Please close the front of a small camera barrel against dust and fingers. The barrel's face is the datum. Behind it lies a round recess, 10.3 mm across and 0.9 mm deep, with a ledge at its bottom that is open to 8.2 mm in the middle. Around the recess the face is already sunk by 0.2 mm. The camera's lens begins 2.6 mm behind the datum and must not be touched. It looks out up to 60 degrees to every side, so whatever you fit must be clear and flat over the whole opening, and must not stand out where it would be scratched on a table. It will be wiped often. There is no load but a fingertip. Yearly need: 50,000.

A flat disc is enough, so the choice is between glass, a moulding and cut film. Glass needs its edges ground. A moulded disc has a gate mark and needs a polished mould. Hard-coated polycarbonate film comes flat and clear with a surface that stands wiping, and at 50,000 a year a rule die cuts it cheaply.

The disc is 10 mm across, with 0.15 mm of play all round in the recess. It rests on 0.9 mm of ledge, which takes the adhesive outside the 8.2 mm opening.

At 0.5 mm thick on the ledge, its front lies 0.4 mm behind the barrel's face and 0.2 mm behind the sunk ring, so a table touches the rim first. Its back is 1.7 mm in front of the lens, so a fingertip does not press it onto the camera.

The part in build123d (millimetres):

```python
"""Lens window. Origin: the middle of its front, 0.4 behind the barrel's face; z points toward the lens."""

import math
from build123d import *

DRAFT = 0.6  # least draft of moulded faces
WINDOW_D = 10
WINDOW_T = 0.5


def tan(degrees):
    return math.tan(math.radians(degrees))


def peg(d, z0, z1, mode=Mode.ADD, draft=DRAFT):
    """A round post or cored hole, d across at z0, that narrows toward z1."""
    radii = (d / 2, d / 2 - abs(z1 - z0) * tan(draft))
    with Locations((0, 0, (z0 + z1) / 2)):
        if draft:
            Cone(*(radii if z1 > z0 else radii[::-1]), abs(z1 - z0), mode=mode)
        else:
            Cylinder(d / 2, abs(z1 - z0), mode=mode)


with BuildPart() as window:
    peg(WINDOW_D, 0, WINDOW_T, draft=0)

result = window.part
```
